- Carries one rotor of a toy camera drone and folds down 88° by hand, into a ball. 400,000 a year.
- Datum: x outward from the drone's axis, z up from the floor, y along the hinge.
- Hinge at x 21.4, z 64.9, between cheeks 10.3 apart. It turns on a 3.35 pin head reaching in to y +4 and a 5.95 disc at the −y end. A sliding cam (5.85, keys 7.1 × 1.2 at 18°) works out to y −1.4; a 3.2 spring follows.
- Motor 7.0 × 20, upright at x 61.7, z 62.3 to 82.3; 55 mm propeller below. Its plug (3.8 × 3.2 × 1.1) and two 0.65 leads go to the hinge.
- A snap-on strip, 3.4 × 1, covers the leads from below, x 27 to 55, ending in a sleeve under the hinge.
- Open stop: x 19.8, z 72.3 to 73.2.
- Thrust 0.26 N up. Walls must meet the arm before the blades.
- Folded: within 50 mm of the axis.

Thrust bends the root with only 0.26 N × 40.3 mm = 10.5 mN m, so mouldability and bumps set the sections. ABS, injection moulded, gives ring, beam, motor cup and hinge barrel in one piece.

The outside, but for a low cap over the motor, two small ticks and two noses on the ring, follows one sphere of 48 mm radius, so that four folded arms form a ball. The skin is 1.5 mm thick. The ring's outer radius is 28.2 mm against the propeller's 27.5 mm, so in level flight it touches a wall first. But the blades turn 6 mm below the ring's edge: when the drone brakes and leans back from a wall ahead by more than 8°, they would touch it before a plain ring does. A wider ring would strike its neighbours in the ball, and a 53 mm propeller would cost up to 14% of the thrust at the same speed. So two noses stand 2 mm out of the ring, 24° to either side of the arm's line, where the ball has room, and reach down to z 61.4. Toward a wall ahead, 45° off that line, they lead the blades by 0.97 mm and lie 2.1 mm above the tips' lower edge, which is good for 24°. Straight outward the ring itself leads by 0.9 mm and lies 3.1 mm above it, good for 16°. Beyond that the blades still touch first, so the designer of the drone's controller is asked to hold the lean to 15°.

The cup has a seat at its top, because thrust pushes the motor up. Six straight ribs leave 6.93 mm for the 7.0 mm can, with a 3 mm lead-in; between them air passes. A slot over the cup passes the plug edgewise and takes a rod to push the motor out.

The barrel is 10 mm across and 10 mm long. From one end it is bored 3.5 mm for spring and pin head, from the other 6 mm with two keyways for the cams, so one slide forms each end. The lead channel is open from below, and leads are laid in, not threaded.

The part in CadQuery (millimetres):

```python
"""Arm."""

import math
import cadquery as cq

HINGE_X, HINGE_Z = 21.4, 64.9
ROTOR_X, PARKED = 61.7, 74  # set by hand to the ticks on their rings, the blades pass over one another in the ball
WALL = 1.0
DRAFT = 1.0
DOT_H = 0.25
SKIN_CENTRE, SKIN_R, SKIN, SKIN_EDGE = (51.2, 0, 36.9), 46.5, 1.5, 0.5
RING_X, RING_R, RING_ARC, OPENING_X, OPENING_R = 61.9, 28.2, 124, 63.1, 23.6
WEB_EDGE = [(19.8, 5.9), (25, 7.6), (32, 11.9), (39, 17.7)]
OPENING_EDGE = [(51.3, 20.3), (44.3, 14.3), (41.2, 8.2), (43, 4.5), (48.5, 3.2), (53, 4), (57.5, 5.5)]
WEB_SLOT_X, WEB_SLOT_L, WEB_SLOT_W, WEB_SLOT_Y, WEB_SLOT_EDGE = 33.1, 8, 1.3, (3.9, 6.1), 0.25
RING_RIB_W, RING_RIB_H = 0.6, 0.25
TICK_R, TICK_L, TICK_W = 26, 2.8, 0.8  # parking ticks on top of the ring
NOSE_AT, NOSE_R, NOSE_Z = 24, 2, 61.4  # noses on the ring meet a wall before the blades when the drone leans back; folded, they pass below the pod's feet
BEAM_CENTRE, BEAM_R, BEAM_FOOT = (50, 53), 28, 2.5  # the arc and half width of the beam's underside
BEAM_ROWS = [(26, 3.0), (31, 3.0), (36, 3.0), (41, 3.0), (46, 2.9), (51, 3.2), (56, 4.6), (61, 5.7)]  # x, half width at the skin
STRIP_FROM, STRIP_TO, STRIP_W, STRIP_T = 27, 55.2, 3.5, 1.0
CHANNEL_W = 2.9
LEDGE_X, LEDGE_L, LEDGE_Z = 28.4, 1.3, 77.5
CUP_Z, CUP_R, CUP_TOP_X, CUP_TOP_R, CUP_BORE = 68.6, 4.9, 62.6, 6.3, 4.1
CUP_RIBS, CUP_RIB_W, CUP_FIT, CUP_LEAD = 6, 0.75, 0.07, 3  # straight ribs, tight on a warm can too; only the wall between them has draft
CUP_ROOF_Z, CUP_ROOF_R, CUP_ROOF_EDGE = 84.4, 5.2, 1.3  # over the motor's brush cap
SILL_Z, CUP_SLOT_FROM, CUP_SLOT_W = 81.3, 51, 2.3  # slot over the cup: it passes the plug, vents the motor, and takes a rod to push it out
BARREL_R, BARREL_L, SLEEVE_L, SLEEVE_FROM, SLEEVE_TO, SLEEVE_PLAY = 5, 10, 7.9, 218, 352, 0.05  # the wire cover ends in a sleeve under the barrel
ROOT_BACK, ROOT_FRONT, ROOT_WAIST_Z, ROOT_TOP_Z, ROOT_TOP_W = 19.6, 27.4, 70.3, 79, 12.6
SLEEVE_T = 1.08
DRUM_R, TUBE_R, LEAD_WAY_Y = BARREL_R - SLEEVE_T - SLEEVE_PLAY, 2.65, -0.45  # the leads lie round the tube, beside the drum that holds the cams
SPRING_BORE = 3.5
CAM_POCKET = 6
CAM_FLOOR_Y = -1.3
CAM_KEY_AT = 18
CAM_KEY_W = 1.2
CAM_KEY_R = 3.55
CAM_FIT = 0.06
MOTOR_D = 7
MOTOR_L = 20
MOTOR_Z = 62.3


def tan(angle):
    return math.tan(math.radians(angle))


def polar(radius, angle):
    return radius * math.cos(math.radians(angle)), radius * math.sin(math.radians(angle))


def level(z, x=0):
    return cq.Workplane("XY", origin=(x, 0, z))


def across(y):
    """Workplane (x, z) at y; it extrudes toward -y."""
    return cq.Workplane("XZ", origin=(0, y, 0))


def ball(centre, radius):
    return cq.Workplane(cq.Plane(centre, (0, 0, -1), (0, 1, 0))).sphere(radius, clean=False)


def post(at, d, z0, z1, draft=DRAFT):
    """A round post or hole, d across at z0, that narrows toward z1."""
    height = abs(z1 - z0)
    cone = cq.Solid.makeCone(d / 2, d / 2 - height * tan(draft), height, cq.Vector(*at, z0), cq.Vector(0, 0, z1 - z0))
    return cq.Workplane(obj=cone)


def pad(at, size, z0, z1, draft=DRAFT, corner=0):
    """A rectangular rib or pocket, of that size at z0, that narrows toward z1."""

    def section(z, less):
        outline = cq.Sketch().rect(size[0] - 2 * less, size[1] - 2 * less)
        if corner:
            outline = outline.vertices().fillet(corner - less).reset()
        return outline.moved(cq.Location((*at, z)))

    return cq.Workplane("XY").placeSketch(section(z0, 0), section(z1, abs(z1 - z0) * tan(draft))).loft(ruled=True)


def pin_along(d0, d1, y0, y1):
    """A round pin or hole on the hinge's axis, d0 across at y0 and d1 at y1."""
    start = cq.Plane((HINGE_X, y0, HINGE_Z), (0, 0, 1), (0, y1 - y0, 0))
    if d0 == d1:
        return cq.Workplane(start).circle(d0 / 2).extrude(abs(y1 - y0))
    return cq.Workplane(obj=cq.Solid.makeCone(d0 / 2, d1 / 2, abs(y1 - y0)).moved(cq.Location(start)))


def fan(start, end, reach=2 * BARREL_R):
    """Corners of a sector about the hinge's axis, in (x, z); angles count from outward to upward."""
    return [(HINGE_X, HINGE_Z), *[(HINGE_X + x, HINGE_Z + z) for x, z in (polar(reach, a) for a in (start, (start + end) / 2, end))]]


def skin_z(x, out=0.0):
    return SKIN_CENTRE[2] + math.sqrt((SKIN_R + out) ** 2 - (x - SKIN_CENTRE[0]) ** 2)


def beam_z(x, out=0.0):
    return BEAM_CENTRE[1] + math.sqrt((BEAM_R + out) ** 2 - (x - BEAM_CENTRE[0]) ** 2)


def under_beam(out, width):
    side = cq.Plane((BEAM_CENTRE[0], -width / 2, BEAM_CENTRE[1]), (0, 0, -1), (0, 1, 0))
    return cq.Workplane(side).circle(BEAM_R + out).extrude(width)


def arm_skin():
    """Ring, web and the top of beam and cup, with the three ribs under the ring."""
    end_x, end_y = polar(RING_R, RING_ARC)
    web = [*WEB_EDGE, (RING_X + end_x, end_y)]
    opening = [(OPENING_X, OPENING_R), *OPENING_EDGE, (CUP_TOP_X, CUP_TOP_R)]
    web_mirrored = [(x, -y) for x, y in web]
    opening_mirrored = [(x, -y) for x, y in opening]
    plan = (
        level(HINGE_Z - 10)
        # outline
        .moveTo(*web[0])
        .spline(web[1:], tangents=[(1, 0.2), polar(1, RING_ARC - 90)], includeCurrent=True)
        .threePointArc((RING_X + RING_R, 0), web_mirrored[-1])
        .moveTo(*web_mirrored[0])
        .spline(web_mirrored[1:], tangents=[(1, -0.2), polar(1, 90 - RING_ARC)], includeCurrent=True)
        .moveTo(*web_mirrored[0])
        .lineTo(*web[0])
        .wire()
        # opening round the cup
        .moveTo(*opening[0])
        .spline(opening[1:], tangents=[(-1, 0), (1, 0)], includeCurrent=True)
        .threePointArc((CUP_TOP_X + CUP_TOP_R, 0), opening_mirrored[-1])
        .moveTo(*opening_mirrored[0])
        .spline(opening_mirrored[1:], tangents=[(-1, 0), (1, 0)], includeCurrent=True)
        .moveTo(*opening_mirrored[0])
        .threePointArc((OPENING_X + OPENING_R, 0), opening[0])
        .wire()
        # slots in the web
        .pushPoints([(WEB_SLOT_X, side * y) for side in (1, -1) for y in WEB_SLOT_Y])
        .slot2D(WEB_SLOT_L, WEB_SLOT_W)
        .extrude(35)
    )
    ribs = level(HINGE_Z - 10, RING_X).polarArray(RING_R - 2, -90, 180, 3).rect(8, RING_RIB_W).extrude(30)
    hollow = ball(SKIN_CENTRE, SKIN_R).cut(ribs).union(ball(SKIN_CENTRE, SKIN_R - RING_RIB_H))
    skin = (
        plan.intersect(ball(SKIN_CENTRE, SKIN_R + SKIN))
        .faces("%SPHERE")
        .edges()
        .filter(lambda edge: edge.Length() > 2 * WEB_SLOT_L or edge.Center().x > CUP_TOP_X)
        .fillet(SKIN_EDGE)
        .cut(hollow)
    )

    def under_slot(edge):
        at = edge.Center()
        return (
            abs(at.x - WEB_SLOT_X) < WEB_SLOT_L / 2
            and abs(at.y) < WEB_SLOT_Y[1] + WEB_SLOT_W
            and (at - cq.Vector(*SKIN_CENTRE)).Length < SKIN_R + SKIN / 4
        )

    return skin.edges().filter(under_slot).chamfer(WEB_SLOT_EDGE)


def spring_core():
    """What is hollow in the barrel from its +y end: the spring's bore, and an arc that evens the wall."""

    def section(less):
        corners = [(x, z + 2 * less) for x, z in fan(45, 195)]
        return (
            cq.Sketch()
            .push([(HINGE_X, HINGE_Z)])
            .circle(BARREL_R - WALL - less)
            .circle(TUBE_R + less, mode="s")
            .reset()
            .polygon([*corners, corners[0]], mode="i")
        )

    depth = BARREL_L / 2 - LEAD_WAY_Y
    core = across(BARREL_L / 2).placeSketch(section(0), section(0.06).moved(cq.Location((0, 0, depth)))).loft(ruled=True)
    return core.union(pin_along(SPRING_BORE, SPRING_BORE - 0.12, BARREL_L / 2, CAM_FLOOR_Y))


def cam_core():
    """The pocket for the cams in the barrel's -y end, with two keyways."""
    keys = (
        cq.Workplane("XZ", origin=(HINGE_X, -BARREL_L / 2, HINGE_Z))
        .transformed(rotate=(0, 0, CAM_KEY_AT))
        .rect(2 * CAM_KEY_R + 0.3 + 0.07, CAM_KEY_W + CAM_FIT + 0.07)
        .workplane(offset=-BARREL_L / 2 - CAM_FLOOR_Y)
        .rect(2 * CAM_KEY_R + 0.3, CAM_KEY_W + CAM_FIT)
        .loft(ruled=True)
    )
    return pin_along(CAM_POCKET + 0.07, CAM_POCKET, -BARREL_L / 2, CAM_FLOOR_Y).union(keys)


def root_face(z):
    return HINGE_X + BARREL_R + (ROOT_FRONT - HINGE_X - BARREL_R) * (z - HINGE_Z) / (ROOT_TOP_Z - HINGE_Z)


def lead_way():
    """Open from below, so that the leads are laid in: the seat of the wire cover's sleeve and leg, and the way round the tube."""
    low, top, back = HINGE_Z - BARREL_R - 1, beam_z(STRIP_FROM, STRIP_T), root_face(HINGE_Z) - WALL - SLEEVE_PLAY
    sector = across(BARREL_L).polyline(fan(SLEEVE_FROM - 0.5, SLEEVE_TO + 0.5, 4 * BARREL_R)).close().extrude(2 * BARREL_L)
    way = (
        pad((HINGE_X, 0), (3 * BARREL_R, SLEEVE_L + 2 * SLEEVE_PLAY + 0.13), low, HINGE_Z, 0.6)
        .intersect(sector)
        .union(pad(((HINGE_X + STRIP_FROM + 1) / 2, 0), (STRIP_FROM + 1 - HINGE_X, STRIP_W + 0.3), low, top, 0.6))
        .cut(pin_along(2 * TUBE_R, 2 * TUBE_R, BARREL_L, -BARREL_L))
    )
    drum = (
        pin_along(2 * DRUM_R, 2 * DRUM_R, BARREL_L, -BARREL_L)
        .union(level(HINGE_Z, HINGE_X).box(back - HINGE_X, 2 * BARREL_L, BARREL_L, centered=(False, True, False)))
        .intersect(pad((HINGE_X, LEAD_WAY_Y - BARREL_L / 2), (3 * BARREL_R, BARREL_L), HINGE_Z + BARREL_R + 2, low, 0.6))
        .union(pad((HINGE_X, 0), (2 * TUBE_R, BARREL_L), HINGE_Z + BARREL_R + 2, HINGE_Z, 0))
    )
    return way.cut(drum)


def root_pocket():
    """Cores the root from above and opens the channel into the barrel."""
    x0, x1, top = ROOT_BACK + 1.8 * WALL, HINGE_X + BARREL_R - 0.6, ROOT_TOP_Z + 2
    pocket = pad(((x0 + x1) / 2, 0), (x1 - x0 + 0.4, BARREL_L - 2 * WALL), top, HINGE_Z + BARREL_R)
    return pocket.union(pad((STRIP_FROM - 1, 0), (2.8, CHANNEL_W + 0.3), top, HINGE_Z + BARREL_R))


def cup_slot():
    return pad(((CUP_SLOT_FROM + ROTOR_X) / 2, 0), (ROTOR_X - CUP_SLOT_FROM, CUP_SLOT_W + 0.15), skin_z(ROTOR_X, SKIN) + 2, SILL_Z, corner=0.6)


def latch_window():
    """Opens the skin over the wire cover's snap, down to the ledge that it catches on."""
    outline = [(STRIP_FROM, LEDGE_Z - 1.5 * WALL), (LEDGE_X, LEDGE_Z - 1.5 * WALL), (LEDGE_X, LEDGE_Z), (LEDGE_X + LEDGE_L, LEDGE_Z),
               (LEDGE_X + LEDGE_L + 0.1, ROOT_TOP_Z + 2), (STRIP_FROM, ROOT_TOP_Z + 2)]
    return across(CHANNEL_W / 2 - 0.05).polyline(outline).close().extrude(CHANNEL_W - 0.1)


def make_arm():
    channel = (
        pad(((STRIP_FROM + STRIP_TO) / 2, 0), (STRIP_TO - STRIP_FROM, CHANNEL_W + 0.3), HINGE_Z, skin_z(SKIN_CENTRE[0]) + 1, 0.6)
        .intersect(ball(SKIN_CENTRE, SKIN_R + 0.2))
        # the ledge bridges the channel
        .cut(level(LEDGE_Z - WALL, LEDGE_X).box(LEDGE_L + WALL, BARREL_L, BARREL_L, centered=(False, True, False)))
    )
    roof = (
        post((ROTOR_X, 0), 2 * CUP_ROOF_R, CUP_ROOF_Z - 3.2, CUP_ROOF_Z)
        .edges(">Z")
        .fillet(CUP_ROOF_EDGE)
        .cut(ball(SKIN_CENTRE, SKIN_R + SKIN / 2))
    )
    rebate = under_beam(STRIP_T, STRIP_W + 0.1).intersect(
        pad(((STRIP_FROM + STRIP_TO) / 2, 0), (STRIP_TO - STRIP_FROM, BARREL_L), HINGE_Z, ROOT_TOP_Z + 10, 0.6)
    )

    # the can is gripped by ribs and seats on their steps
    bore = post((ROTOR_X, 0), 2 * CUP_BORE, CUP_Z, CUP_ROOF_Z - WALL, 0.6)
    rib = pad((CUP_BORE - 0.4, 0), (2.2, CUP_RIB_W + 0.16), skin_z(ROTOR_X) + 3, CUP_Z - 1, 0.6)
    for i in range(CUP_RIBS):
        bore = bore.cut(rib.rotate((0, 0, 0), (0, 0, 1), (180 + 360 * i) / CUP_RIBS).translate((ROTOR_X, 0, 0)))
    bore = bore.union(level(CUP_Z, ROTOR_X).circle((MOTOR_D - CUP_FIT) / 2).extrude(MOTOR_Z + MOTOR_L - CUP_Z))
    lead_in = cq.Solid.makeCone(MOTOR_D / 2 + 0.3, (MOTOR_D - CUP_FIT) / 2, CUP_LEAD, cq.Vector(ROTOR_X, 0, CUP_Z), cq.Vector(0, 0, 1))
    bore = bore.union(cq.Workplane(obj=lead_in))

    ticks = (
        level(HINGE_Z, ROTOR_X)
        .polarArray(TICK_R, PARKED, 360, 2)
        .slot2D(TICK_L, TICK_W)
        .extrude(SKIN_R)
        .intersect(ball(SKIN_CENTRE, SKIN_R + SKIN + DOT_H))
        .cut(ball(SKIN_CENTRE, SKIN_R + SKIN / 2))
    )
    # they start at a level, which blunts their lower edge
    noses = (
        level(NOSE_Z, RING_X)
        .polarArray(RING_R, -NOSE_AT, 2 * NOSE_AT, 2)
        .circle(NOSE_R)
        .extrude(RING_R)
        .intersect(ball(SKIN_CENTRE, SKIN_R + 0.2 + WALL))
        .cut(ball(SKIN_CENTRE, SKIN_R + 0.2))
    )

    # beam
    rows = []
    for x, half in BEAM_ROWS:
        low, high = beam_z(x) - 0.4, skin_z(x, SKIN * 0.7)
        corners = [(-BEAM_FOOT, low), (BEAM_FOOT, low), (half, high), (-half, high)]
        rows.append(cq.Wire.makePolygon([cq.Vector(x, y, z) for y, z in corners], close=True))
    beam = cq.Workplane(obj=cq.Solid.makeLoft(rows)).cut(under_beam(0, 2 * RING_R))

    # motor cup
    cup = (
        level(CUP_Z, ROTOR_X)
        .circle(CUP_R)
        .workplane(offset=skin_z(ROTOR_X) + 2 - CUP_Z)
        .center(CUP_TOP_X - ROTOR_X, 0)
        .circle(CUP_TOP_R - 0.1)
        .loft(ruled=True)
    )

    # root, flaring into the web, whose end at x 19.8 meets the stop when the arm is open
    waist_front = root_face(ROOT_WAIST_Z)
    waist_x, top_x = (ROOT_BACK + waist_front) / 2, (ROOT_BACK + 0.2 + ROOT_FRONT) / 2
    root = (
        level(ROOT_WAIST_Z, waist_x)
        .rect(waist_front - ROOT_BACK, BARREL_L)
        .workplane(offset=ROOT_TOP_Z - ROOT_WAIST_Z)
        .center(top_x - waist_x, 0)
        .rect(ROOT_FRONT - ROOT_BACK - 0.2, ROOT_TOP_W)
        .loft(ruled=True)
    )
    barrel = (
        across(BARREL_L / 2)
        .moveTo(HINGE_X + BARREL_R, HINGE_Z)
        .lineTo(waist_front, ROOT_WAIST_Z)
        .lineTo(ROOT_BACK, ROOT_WAIST_Z)
        .lineTo(ROOT_BACK, HINGE_Z + math.sqrt(BARREL_R**2 - (HINGE_X - ROOT_BACK) ** 2))
        .threePointArc((HINGE_X, HINGE_Z - BARREL_R), (HINGE_X + BARREL_R, HINGE_Z))
        .close()
        .extrude(BARREL_L)
    )

    arm = (
        beam.union(cup)
        .union(root)
        .intersect(ball(SKIN_CENTRE, SKIN_R + SKIN / 2))
        .union(barrel)
        .union(arm_skin())
        .union(roof)
        .union(ticks)
        .union(noses)
    )
    for room in (channel, rebate, bore, cup_slot(), root_pocket(), latch_window(), lead_way(), spring_core(), cam_core()):
        arm = arm.cut(room)
    return arm


result = make_arm()
```
